Each thruster of an oil-tank robot has a guard with a hub in the middle of its inlet. A 24 mm hole in that hub lets a socket wrench reach the propeller's nut. The hole has to be closed in use.

- The hub's flat front face is 54 mm across.
- It has four pilot holes of 2.8 mm, on a radius of 19 mm, for 3.5 × 22 tapping screws with heads 6.6 mm across.
- Oil flows past toward the propeller, and the other way when it reverses.
- The part comes off whenever the propeller is serviced.
- No load but flow and light knocks; no static charge, since the vapour is explosive.
- Yearly need: 80.

This is a lid that stands in a stream. A flat disc would close the hole but leave a sharp edge across the inlet, so the cap is domed: the rim rises straight for 5 mm, turns in on an 8 mm radius and runs as a shallow curve to 17 mm at the centre. It is as wide as the hub, 54 mm, and leaves no step.

The four screws sit near the rim, where the dome is about 13 mm high. I sink most of each head in a 7.4 mm bore to a seat 11 mm above the back. That leaves 11 mm of a 22 mm screw to bite in the hub.

Eighty a year don't pay for a mould, and the caps nest well in a powder printer, so they are printed in carbon-filled PA12. The cap is solid: at about 30 cm³, hollowing would save little and would trap oil.

The part in CadQuery (millimetres):

```python
"""Hub cap. Its back lies on z = 0, and its dome points to +z."""

import math
import cadquery as cq


def sin(degrees):
    return math.sin(math.radians(degrees))


def cos(degrees):
    return math.cos(math.radians(degrees))


def polar(radius, degrees, centre=(0, 0)):
    return centre[0] + radius * cos(degrees), centre[1] + radius * sin(degrees)


HUB_D = 54
HUB_CAP_T = 14
HUB_SCREW_R = 19

HUB_SCREWS = [polar(HUB_SCREW_R, a) for a in (45, 135, 225, 315)]
HUB_SEAT_T = 11

top = HUB_CAP_T + 3
rim_centre = (HUB_D / 2 - 8, 5)
rim = polar(8, 76, rim_centre)

# The dome is level at the axis and ends at the rim.
dome_drop = top - rim[1]
dome_r = (rim[0] ** 2 + dome_drop**2) / (2 * dome_drop)
dome_angle = math.degrees(math.asin(rim[0] / dome_r))
dome_mid = polar(dome_r, 90 - dome_angle / 2, (0, top - dome_r))

cap = (
    cq.Workplane("XZ")
    .moveTo(0, 0)
    .lineTo(HUB_D / 2, 0)
    .lineTo(HUB_D / 2, 5)
    .threePointArc(polar(8, 38, rim_centre), rim)
    .threePointArc(dome_mid, (0, top))
    .close()
    .revolve(360, (0, 0, 0), (0, 1, 0))
    .copyWorkplane(cq.Workplane("XY", origin=(0, 0, top)))
    .pushPoints(HUB_SCREWS)
    .cboreHole(4, 7.4, top - HUB_SEAT_T)
)

result = cap
```
